- Connects a servo-driven crank to the lever of a retracting landing leg.
- Two parallel pins, 42 mm apart, both 6 mm hardened dowels.
- Lever end: the lever is 11 mm thick and about 12 mm wide, and turns on its pin in a bush of its own. At one end of the stroke it leans to about 45 degrees from the line between the pins.
- Crank end: the pin is fixed in two webs whose inner faces are 21 mm apart. It must turn in this part, slowly, without grease.
- Load: 1.4 kN of pull at a hard landing. Neither pin may be loaded on one side only.
- Dust, dry weather; a few thousand strokes.
- 100 a year.

Both pins must be held on both sides, so the link goes round the lever as a fork and between the crank's webs as a solid eye. It is 20 mm wide, which leaves 0.5 mm at each web.

The fork's slot is 12 mm wide, 0.5 mm clear of the lever on each side. It reaches 15 mm past the pin; the lever, leaning at 45 degrees, needs about 13. The fork's two 4 mm cheeks are reamed to 5.98 mm, so they grip the pin while the lever turns on it. The crank's eye is bored to 8 mm for plastic bushes, which need no grease.

I mill it from aluminium, with both eyes reamed in one set-up so that the pins stay parallel. Both eyes have a 6 mm radius. At the fork, 1,400 N on 4 x 3 x 4 = 48 mm² is 29 MPa; at the bushed eye, on 2 x 2 x 20 = 80 mm², 18 MPa. The 8 mm shank blends into both with 6 mm fillets.

The part in CadQuery (millimetres):

```python
"""Link. Forked round the lever, so that both its pins are in double shear."""

import math

import cadquery as cq

LEVER_HALF = 5.5
LINK_L = 42
LINK_W = 20
LINK_SHANK = 8
FORK_L = 15
EYE_R = 6
LINK_PIN = 6
LINK_PLAY = 0.5
PIN_SEAT = 5.98
FORK_W = 2 * (LEVER_HALF + LINK_PLAY)
NECK_R = 6

# Where the neck fillets meet the shank and the eyes, measured from an eye's centre
shank_y = LINK_SHANK / 2
shank_x = math.sqrt((EYE_R + NECK_R) ** 2 - (shank_y + NECK_R) ** 2)
eye_x = shank_x * EYE_R / (EYE_R + NECK_R)
eye_y = (shank_y + NECK_R) * EYE_R / (EYE_R + NECK_R)

outline = (
    cq.Workplane("XY")
    .moveTo(eye_x, eye_y)
    .threePointArc((-EYE_R, 0), (eye_x, -eye_y))
    .tangentArcPoint((shank_x, -shank_y), relative=False)
    .lineTo(LINK_L - shank_x, -shank_y)
    .tangentArcPoint((LINK_L - eye_x, -eye_y), relative=False)
    .threePointArc((LINK_L + EYE_R, 0), (LINK_L - eye_x, eye_y))
    .tangentArcPoint((LINK_L - shank_x, shank_y), relative=False)
    .lineTo(shank_x, shank_y)
    .tangentArcPoint((eye_x, eye_y), relative=False)
    .close()
)

link = (
    outline.extrude(LINK_W / 2, both=True)
    .cut(cq.Workplane("XY").box(2 * FORK_L, 3 * EYE_R, FORK_W))
    .faces(">Z")
    .workplane(origin=(0, 0, 0))
    .pushPoints([(0, 0)])
    .hole(PIN_SEAT)
    .pushPoints([(LINK_L, 0)])
    .hole(LINK_PIN + 2)
)

result = link
```
